Rotor centre for a two-roller tube pump, 1 N m either way, 150 a year.

Heights are from the deck and x, y from the shaft's axis. The shaft is 8 mm, from a shoulder at 11 up to 24, with an M3 thread in its end. A 2.5 by 14 pin crosses it at 13.5. The pump's floor is at 9, its lid at 30.3, and its track has a 62 bore.

Two sprung arms carry the rollers, the second turned 180° from the first. The first swings on a 3 mm pin at x 14, y -13; its fork is open from height 14 to 26. It stops against a flat at x 9, at both ends of its 6° swing. A 15 N spring, 5.6 across and 15 long, pushes its face at x 12, y 9, height 20.

The 4.1 mm tube runs at height 20 and must stay within 3 mm of it. Saline may splash.

The arms set most of this shape. Their stops lie 9 mm from the axis, so the hub is a bar 18 mm wide, 42 mm long and 18 mm high. It is milled from aluminium on both sides.

Two ears, 8 mm wide with a 2.2 mm root radius, reach out to the pivots. They are 11.8 mm high, for 0.1 mm of play on each side in the forks. Pockets of 6 mm, 12 mm deep, house the springs and pass either side of the shaft's bore.

The torque comes through a slot underneath that drops over the cross pin. On each side 3 mm of pin bears, at a mean radius of 5.5 mm: 1,000 / (2 × 5.5) = 91 N, or about 12 MPa. One countersunk screw from above holds the hub down, so it lifts off for cleaning.

Each end has two reamed holes for 2.5 mm pins, 8.4 mm apart. The tube runs between them.

Saline pits bare aluminium, most of all beside steel pins, so the hub is anodised, 10 µm thick. Half of that grows outward and closes the shaft's bore by 0.01 mm, so the bore is milled to 8.01 mm first. The pin holes are reamed after anodising, to keep their press fit. That bares only the walls that the pins cover, and the pins go in with waterproof grease, which keeps saline out and doesn't stick the arms.

CAD program (FreeCAD, mm):

```python
"""Rotor hub, anodised 0.01 thick: sizes are those after it, and the pin holes are reamed last."""

import FreeCAD as App
import Part
from FreeCAD import Vector

BOTH = (-1, 1)
X, Y, Z = Vector(1, 0, 0), Vector(0, 1, 0), Vector(0, 0, 1)
CLEAR = {3: 3.4, 4: 4.5, 5: 5.5, 6: 6.6, 8: 9}
SUNK = 2.24
LEAD_IN = 0.5
TIGHT = 0.02
BEARING_ID = 8
ARM_SPRING = {"wire": 0.8, "outer": 5.6, "coils": 10, "fitted": 15, "free": 19.6}  # 15 N, which is 25 N at the roller
HOSE_Z = 20
ROTOR_Z = (11, 29)
HUB_W = 18
HUB_L = 42
EAR_R = 4
EAR_ROOT = 2.2
CHEEK = 3
FORK_PLAY = 0.1
PIVOT = (14, -13)
PIVOT_PIN = 3
ARM_BACK = 12
SPRING_Y = 9
SPRING_POCKET = 6
GUIDE_PIN, GUIDE_PIN_IN, GUIDE_PIN_Z = (2.5, 14), 6, 4.2
SHAFT_TOP = 24
DRIVE_SLOT = (16, 2.6, 4)


def slot(centre, length, width, height):
    """An upright slot along x, of the given overall length, from the centre of its base."""
    r = width / 2
    h = length / 2 - r
    a, b = centre + Vector(-h, -r, 0), centre + Vector(h, -r, 0)
    c, d = centre + Vector(h, r, 0), centre + Vector(-h, r, 0)
    outline = Part.Wire([
        Part.LineSegment(a, b).toShape(),
        Part.Arc(b, centre + Vector(h + r, 0, 0), c).toShape(),
        Part.LineSegment(c, d).toShape(),
        Part.Arc(d, centre + Vector(-h - r, 0, 0), a).toShape(),
    ])
    return Part.Face(outline).extrude(Z * height)


def pilot(d, depth):
    """Diameter and depth that are drilled before reaming."""
    return round((d - 0.2) * 10 + 0.01) / 10, depth + 0.8


def bore(part, at, way, d, depth, kind="drill", through=False, sink=0):
    """Drills, reams and countersinks the part."""
    tools = []
    for p in at:
        p = Vector(*p)
        tools.append(Part.makeCylinder(d / 2, depth, p, way))
        if kind == "ream" and not through:
            pilot_d, pilot_depth = pilot(d, depth)
            tools.append(Part.makeCylinder(pilot_d / 2, pilot_depth, p, way))
        if sink:
            tools.append(Part.makeCone(sink / 2, d / 2, (sink - d) / 2, p, way))
    for tool in tools:
        part = part.cut(tool)
    return part


FORK_Z = (ROTOR_Z[0] + CHEEK, ROTOR_Z[1] - CHEEK)
ROTOR_H = ROTOR_Z[1] - ROTOR_Z[0]
EAR_Z = FORK_Z[0] + FORK_PLAY
EAR_H = FORK_Z[1] - FORK_Z[0] - 2 * FORK_PLAY
HUB_HOLES = [
    dict(at=[(0, 0, ROTOR_Z[0])], way=Z, d=BEARING_ID, depth=SHAFT_TOP + 0.5 - ROTOR_Z[0], kind="mill", sink=BEARING_ID + LEAD_IN),
    dict(at=[(0, 0, ROTOR_Z[1])], way=-Z, d=CLEAR[3], depth=ROTOR_Z[1] - SHAFT_TOP, through=True, sink=3 * SUNK),
    dict(at=[(k * PIVOT[0], k * PIVOT[1], EAR_Z) for k in BOTH], way=Z, d=PIVOT_PIN - TIGHT, depth=EAR_H, kind="ream", through=True),
    *[dict(at=[(k * HUB_W / 2, k * SPRING_Y, HOSE_Z)], way=X * -k, d=SPRING_POCKET, depth=ARM_SPRING["fitted"] - ARM_BACK + HUB_W / 2) for k in BOTH],
    *[dict(at=[(0, k * HUB_L / 2, HOSE_Z + j * GUIDE_PIN_Z) for j in BOTH], way=Y * -k, d=GUIDE_PIN[0] - TIGHT, depth=GUIDE_PIN_IN, kind="ream") for k in BOTH]]


def make_rotor_hub():
    hub = Part.makeBox(HUB_W, HUB_L, ROTOR_H, Vector(-HUB_W / 2, -HUB_L / 2, ROTOR_Z[0]))
    ears = [slot(Vector(k * (PIVOT[0] - EAR_R), k * PIVOT[1], EAR_Z), 4 * EAR_R, 2 * EAR_R, EAR_H) for k in BOTH]
    hub = hub.multiFuse(ears).removeSplitter()

    # Upright edges where the ears meet the hub's sides
    roots = [e for e in hub.Edges
             if e.BoundBox.XLength < 0.01 and e.BoundBox.YLength < 0.01
             and abs(abs(e.CenterOfMass.x) - HUB_W / 2) < FORK_PLAY
             and e.Length < ROTOR_H - 0.01]
    hub = hub.makeFillet(EAR_ROOT, roots)

    hub = hub.cut(slot(Vector(0, 0, ROTOR_Z[0]), *DRIVE_SLOT))
    for holes in HUB_HOLES:
        hub = bore(hub, **holes)
    return hub


result = make_rotor_hub()
Part.show(result)
```
